- Keeps a small robot's battery from rattling up and down; one goes above it and the same part below. 1,000 a year.
- Datum: centre of the battery seen from above; x forward, y left.
- Battery: 14.5 mm in x, 47 mm in y, about 30 g, edges rounded by 2.5 mm.
- The gap is 1.4 mm on each side.
- Above, the only backing is a flat strip, x -1.25 to 6.25, y ±26. Below, a flat lid backs the whole battery.
- Knocks press the battery up or down with 9 N.
- It must stay in place while the battery is out.

The gap varies with the battery's own tolerance, so the pad has to be soft and start thicker than the gap. Foam 2 mm thick is squeezed by 30% to fill 1.4 mm. It is self-adhesive, so it stays on the strip or the lid when the battery comes out.

The strip above sets the width. From its rear edge to where the battery's rounding begins there are 6 mm, and the pad fills exactly that. At 38 mm long it stays on the battery's flat face, which is 42 mm. Its 228 mm² carry the 9 N knock at 0.04 MPa. Below there is more room, but one size serves both places. It is cut from sheet, with 1 mm corners that don't start to peel.

CAD program (CadQuery, mm):

```python
"""Battery pad. The origin is the pad's own centre, which lies 1.75 mm ahead of the battery's."""

import cadquery as cq

PAD = (6, 38)
PAD_T = 2
PAD_R = 1

result = (
    cq.Workplane("XY")
    .rect(*PAD)
    .extrude(PAD_T)
    .edges("|Z")
    .fillet(PAD_R)
)
```
